A pair of levers, fixed side by side on a 35 mm shaft, turns a cylinder's pull into the lift of a shelf robot. Seen from the shaft's axis, a 20 mm crank pin for a push rod lies at 75 mm, and the cylinder's 16 mm pin at 193 mm, turned 27.5 degrees from the crank pin. The shaft has a flat 15.5 mm from its axis, facing the crank pin. Spacers beside the cylinder's joint end 17.5 mm from the robot's centreline, and the pins grip the pair at 27.9 mm. The cylinder pulls each with 1.7 kN, 5 kN at peak. The push rod hangs outside the pair, so the nearer lever takes 5.5 kN from its pin. The shaft swings 50 degrees in a dry hall. Needed: 600 a year.

Three holes and the forces between them lie in one plane, so a flat plate does the work. I cut it by laser from 10 mm S355, which leaves 0.4 mm beside the spacers and welds well to the shaft.

The outline joins a 29 mm radius round the shaft, 21 round the crank pin and 18 round the cylinder's pin by straight tapers. The crank pin lies only 35 mm off the line from shaft to cylinder, so the tapers merge into one solid plate without a window.

The shaft's hole is 35.2 mm with a matching flat. The flat sets the angle roughly, without a protractor: its 0.1 mm gap still lets each lever turn about 0.7 degrees, or 2.4 mm at the cylinder's eye. So straight bars of 20 and 16 mm go through the eyes of both levers before welding, and stay there until the welds are cold. The pin eyes are reamed 0.2 mm over size, 20.2 and 16.2, because two welded levers share each pin and never align perfectly. At the crank eye 5,500 / (20 x 10) = 28 MPa of pressure is easy for S355. Eyes are chamfered on one face, and the plate is zinc plated after welding.

The part in build123d (millimetres):

```python
"""Main lever. A triangle between the shaft, the crank pin and the cylinder's eye."""

import math
from build123d import *

def sin(angle):
    return math.sin(math.radians(angle))


def cos(angle):
    return math.cos(math.radians(angle))


WELD_GAP = 0.1
EDGE = 0.5  # lead-in chamfer
JIG_PLAY = 0.2  # in the holes of welded lugs that share a pin
SWING = 50
MAIN_L, MAIN_LEAN, CRANK_L = 193, 52.5, 75  # the main lever leans forward, which makes room for the retracted cylinder
LEVER_SHAFT_D = 35
SHAFT_FLAT = 15.5
LEVER_HUB_R = 29
LEVER_TIP_R = 18
CHEEK_LEVER_T = 10
EYE_D = 16
CRANK_PIN_D = 20
PUSH_EYE_R = 21
CUT = Mode.SUBTRACT


def holes(d, places):
    with Locations(*places):
        Circle(d / 2, mode=CUT)


def arm(a, ra, b, rb):
    """Two round ends and the taper between them."""
    way = math.degrees(math.atan2(b[1] - a[1], b[0] - a[0]))
    side = math.degrees(math.acos((ra - rb) / math.dist(a, b)))
    Polygon(*[(p[0] + r * cos(way + s * side), p[1] + r * sin(way + s * side)) for p, r, s in ((a, ra, -1), (b, rb, -1), (b, rb, 1), (a, ra, 1))], align=None)
    for p, r in ((a, ra), (b, rb)):
        with Locations(p):
            Circle(r)


def rims(part, *pairs):
    """The round edges that have these diameters and heights."""
    return [e for e in part.edges().filter_by(GeomType.CIRCLE) if any(abs(2 * e.radius - d) < 0.005 and abs(e.arc_center.Z - z) < 0.005 for d, z in pairs)]


def lever(thick, *eyes, flats=(0,)):
    """A lever that is welded on a lever shaft; an eye is its place, its outer radius and its diameter, a flat the way it faces."""
    with BuildPart() as plate:
        with BuildSketch():
            for at, r, _ in eyes:
                arm((0, 0), LEVER_HUB_R, at, r)
            for (a, ra, _), (b, rb, _) in zip(eyes, eyes[1:]):
                arm(a, ra, b, rb)
            holes(LEVER_SHAFT_D + 2 * WELD_GAP, [(0, 0)])
            for angle in flats:
                with PolarLocations(SHAFT_FLAT + WELD_GAP + 2, 1, angle):
                    Rectangle(4, LEVER_SHAFT_D / 2)
            for at, _, d in eyes:
                holes(d, [at])
        extrude(amount=thick)
        chamfer(rims(plate, *[(d, thick) for *_, d in eyes]), EDGE)
    return plate.part


ahead = MAIN_LEAN - SWING / 2

result = lever(CHEEK_LEVER_T, ((CRANK_L, 0), PUSH_EYE_R, CRANK_PIN_D + JIG_PLAY), ((MAIN_L * cos(ahead), MAIN_L * sin(ahead)), LEVER_TIP_R, EYE_D + JIG_PLAY))
```
